An electric actuator raises a mower deck by pulling a steel lever, and this part joins the two. The actuator ends in a fork 26 mm wide over its jaws, which are 7.5 mm thick and have 12.1 mm holes; the lever between them is 10 mm thick with a 12.3 mm hole. The joint turns through about 45 degrees, slowly and a few times an hour, under up to 3000 N. It must come apart with hand tools when an actuator is changed, and lives outdoors under a hood with dust and damp. Production takes 600 a year.

Both holes call for a 12 mm pin. In double shear, 3000 N gives 13 MPa. Bending decides: each half of the lever's load acts 6.75 mm from the middle of its jaw, so 10.1 N m on a modulus of 170 mm³ is 60 MPa. C45 bar carries that easily.

A head of 18 × 3 mm stops the pin at one jaw. At the other end a 9 mm groove, 1.15 mm wide, takes a standard snap-on clip, which comes off with a screwdriver. The groove starts 26.5 mm from the head, leaving the fork 0.5 mm of side play. Beyond it, 3 mm of shank backs the clip; its last 0.8 mm is chamfered and leads the pin through the three holes.

Head, shank and groove are turned from bar in one set-up. Tumbling takes off the burrs before zinc plating.

CAD program (build123d, mm):

```python
"""Actuator pin."""

from math import acos, sin, tan
from build123d import *

CUT = Mode.SUBTRACT
PIN_D = 12
PIN_HEAD = (18, 3)
PIN_GROOVE = (9, 1.15)
PIN_END = 3
ACTUATOR_GRIP = 26.5


def rounded(corners, plane=Plane.XY):
    """A polygon whose corners are (u, v) or (u, v, radius)."""
    if sum(a[0] * b[1] - a[1] * b[0] for a, b in zip(corners, [*corners[1:], corners[0]])) < 0:
        corners = corners[::-1]
    ends = []
    for before, corner, after in zip([corners[-1], *corners], corners, [*corners[1:], corners[0]]):
        at, radius = Vector(*corner[:2]), corner[2] if len(corner) > 2 else 0
        back, on = (Vector(*before[:2]) - at).normalized(), (Vector(*after[:2]) - at).normalized()
        half = acos(max(-1, min(1, back.dot(on)))) / 2
        crown = at + (back + on).normalized() * (radius / sin(half) - radius) if radius else None
        ends.append((at + back * (radius / tan(half)), crown, at + on * (radius / tan(half))))
    with BuildSketch(plane) as sketch:
        with BuildLine():
            for (start, crown, end), following in zip(ends, [*ends[1:], ends[0]]):
                if crown is not None:
                    ThreePointArc(start, crown, end)
                Line(end, following[0])
        make_face()
    return sketch.sketch


def spun(profile, mode=Mode.ADD):
    """A turned shape about z, from its half section (r, z)."""
    revolve(rounded(profile, Plane.XZ), Axis.Z, mode=mode)


def pin_length(grip):
    return grip + PIN_GROOVE[1] + PIN_END


grip = ACTUATOR_GRIP
d = PIN_D

r, (head_d, head), (groove_d, groove), end = d / 2, PIN_HEAD, PIN_GROOVE, pin_length(grip)
with BuildPart() as headed:
    spun([(0, -head), (head_d / 2, -head), (head_d / 2, 0), (r, 0), (r, end - 0.8), (r - 0.8, end), (0, end)])
    spun([(groove_d / 2, grip), (r, grip), (r, grip + groove), (groove_d / 2, grip + groove)], CUT)

result = headed.part
```
